A small humanoid robot needs a left hand that looks like one and carries up to 0.1 kg lying in it when the forearm is level. It has no motor of its own.

1. It mounts on the outer face of a wrist block, 20 mm wide and 15 thick, which ends 27 mm from the forearm bracket. All lengths count from that bracket.
2. Two 2 mm tapping screws hold it, on the centre line at 11 and 20 mm. They are 6 mm long, and the block has 5.5 mm of depth for them.
3. The inner side faces the body when the arm hangs, and upward when the elbow bends inward.
4. The elbow axis lies 35 mm before the bracket and stalls at 0.98 N m. The fingertips may be pressed on the floor with that torque.
5. The fingertips should reach 55 to 65 mm.
6. It must survive falls indoors. 2,000 a year are needed.

Fingertips on the floor are the hard case. They end 60 mm from the bracket, so the stalled elbow presses with 980 / 95 = 10.3 N. At the outer screw hole, 40 mm back, that bends a palm 20 mm wide and 2.2 thick: 412 / 14.4 = 29 MPa. Polycarbonate yields at about 60 and bends before it cracks, which decides the material.

One finger alone on the floor fares worse, and sets the thickness. Its root, 5.2 mm wide and 18 mm back from the tip, sees 185 / 4.2 = 44 MPa. If palm and fingers were 1.8 mm thick, it would see 185 / 2.8 = 66 MPa and stay bent. The margin is modest, so falls are to be tested.

Palm and fingers are one plate of even thickness. Two slots divide its end into three fingers, each 5.2 mm wide at the root, which curl inward round a 7 mm radius. They stop at 75°. Past 90° they would hook over the mould's core; at 75° it opens straight across the palm.

A thumb stands 15 mm up from the front edge. With the forearm level, thumb, fingers and the end of the wrist block fence in three sides of the palm. The rear edge is open: a flat load stays by friction, but a round one can roll off there. The thumb thins toward its tip for draft. Polycarbonate cracks from sharp corners in a fall, so the thumb's inner face meets the palm in a radius of 1 mm. Its front face runs on from the palm's edge: a step there would leave room for a radius of only 0.25 mm. The corners at its two ends stay sharp. A knock along the hand bends it across its full width there, where it is eight times as strong. The screws pass through plain 2.2 mm holes.

CAD program (FreeCAD, mm):

```python
"""Left hand. x runs from the bracket toward the fingertips, y outward and z forward.

The origin lies on the bracket, in the middle of the wrist block's width and thickness, so the palm's inner face is at y = 7.5."""

import math
import FreeCAD as App
import Part
from FreeCAD import Vector

CLEAR = 2.2
DRAFT = 1
WRIST_L = 27
WRIST_W = 15
WRIST_D = 20
HAND_SCREWS = (11, 20)
PALM_T, PALM_START, FINGER_ROOT, FINGER_W = 2.2, 6, 41, 5.2  # one finger alone takes the stalled elbow
CURL_AT, CURL_R, CURL, FINGERTIP = 50, 7, 75, 5
THUMB_L, THUMB_W, THUMB_T, THUMB_FOOT = 15, 15, 1.8, 1  # the last is the radius where its inner face meets the palm


def tan(degrees):
    return math.tan(math.radians(degrees))


def line(a, b):
    return Part.LineSegment(a, b).toShape()


def arc(a, b, c):
    return Part.Arc(a, b, c).toShape()


def rounded(x, y, length, width, r):
    """A rectangle with round corners, square to y, from x on and centred on z = 0."""
    a, b, c = x + r, x + length - r, width / 2 - r
    k = r * math.sqrt(0.5)
    return Part.Wire([
        arc(Vector(a - r, y, -c), Vector(a - k, y, -c - k), Vector(a, y, -c - r)),
        line(Vector(a, y, -c - r), Vector(b, y, -c - r)),
        arc(Vector(b, y, -c - r), Vector(b + k, y, -c - k), Vector(b + r, y, -c)),
        line(Vector(b + r, y, -c), Vector(b + r, y, c)),
        arc(Vector(b + r, y, c), Vector(b + k, y, c + k), Vector(b, y, c + r)),
        line(Vector(b, y, c + r), Vector(a, y, c + r)),
        arc(Vector(a, y, c + r), Vector(a - k, y, c + k), Vector(a - r, y, c)),
        line(Vector(a - r, y, c), Vector(a - r, y, -c)),
    ])


def slot(x, y, z, length, width):
    """A slot with round ends, square to y, from x on and centred on z."""
    r = width / 2
    a, b = x + r, x + length - r
    return Part.Wire([
        arc(Vector(a, y, z + r), Vector(a - r, y, z), Vector(a, y, z - r)),
        line(Vector(a, y, z - r), Vector(b, y, z - r)),
        arc(Vector(b, y, z - r), Vector(b + r, y, z), Vector(b, y, z + r)),
        line(Vector(b, y, z + r), Vector(a, y, z + r)),
    ])


FINGER_GAP = (WRIST_D - 3 * FINGER_W) / 2
FINGER_GAP_Z = (FINGER_W + FINGER_GAP) / 2

half, root, first = WRIST_D / 2, WRIST_W / 2, WRIST_L + 0.5
back = root + PALM_T


def palm_line(depth):
    """Palm and curled fingers, seen from the front, so deep under their inner face: start, curl's start, middle and end, fingertip."""
    r, angle = CURL_R + depth, math.radians(CURL)
    centre = Vector(CURL_AT, root - CURL_R, -half)
    middle = centre + Vector(math.sin(angle / 2), math.cos(angle / 2), 0) * r
    end = centre + Vector(math.sin(angle), math.cos(angle), 0) * r
    tip = end + Vector(math.cos(angle), -math.sin(angle), 0) * FINGERTIP
    return [Vector(PALM_START, root + depth, -half), Vector(CURL_AT, root + depth, -half), middle, end, tip]


inner, outer = palm_line(0), palm_line(PALM_T)
profile = Part.Wire([
    line(inner[0], inner[1]),
    arc(inner[1], inner[2], inner[3]),
    line(inner[3], inner[4]),
    line(inner[4], outer[4]),
    line(outer[4], outer[3]),
    arc(outer[3], outer[2], outer[1]),
    line(outer[1], outer[0]),
    line(outer[0], inner[0]),
])
hand = Part.Face(profile).extrude(Vector(0, 0, WRIST_D))

# thumb
lobe = [
    Vector(first, root, -half),
    Vector(first + 0.5, root - THUMB_L, -half),
    Vector(first + THUMB_W - 0.5, root - THUMB_L, -half),
    Vector(first + THUMB_W, root, -half),
]
thumb = Part.Face(Part.makePolygon(lobe + lobe[:1])).extrude(Vector(0, 0, WRIST_D))
for corner, radius in ((lobe[1], 5), (lobe[2], 7)):
    middle = Vector(corner.x, corner.y, 0)
    thumb = thumb.makeFillet(radius, [e for e in thumb.Edges if e.CenterOfMass.distanceToPoint(middle) < 0.01])
blade = [
    Vector(0, root, half),
    Vector(0, root - THUMB_L - 1, half),
    Vector(0, root - THUMB_L - 1, half - THUMB_T + 0.3),
    Vector(0, root, half - THUMB_T),
]
thumb = thumb.common(Part.Face(Part.makePolygon(blade + blade[:1])).extrude(Vector(CURL_AT, 0, 0)))
hand = hand.fuse(thumb).removeSplitter()
foot = Vector(first + THUMB_W / 2, root, half - THUMB_T)
hand = hand.makeFillet(THUMB_FOOT, [e for e in hand.Edges if e.CenterOfMass.distanceToPoint(foot) < 0.01])

# one drafted face for the palm's edge and the thumb's front
height = PALM_T + THUMB_L + 1
inset = height * tan(DRAFT)
hand = hand.common(Part.makeLoft([
    rounded(PALM_START, back, 70, WRIST_D, 5),
    rounded(PALM_START + inset, back - height, 70 - 2 * inset, WRIST_D - 2 * inset, 5 - inset),
], True, True))

# three fingers
flare = WRIST_W * tan(DRAFT)
for z in (-FINGER_GAP_Z, FINGER_GAP_Z):
    hand = hand.cut(Part.makeLoft([
        slot(FINGER_ROOT, back, z, 40, FINGER_GAP),
        slot(FINGER_ROOT - flare, back - WRIST_W, z, 40, FINGER_GAP + 2 * flare),
    ], True, True))

for x in HAND_SCREWS:
    hand = hand.cut(Part.makeCylinder(CLEAR / 2, PALM_T, Vector(x, root, 0), Vector(0, 1, 0)))

result = hand.removeSplitter()
Part.show(result)
```
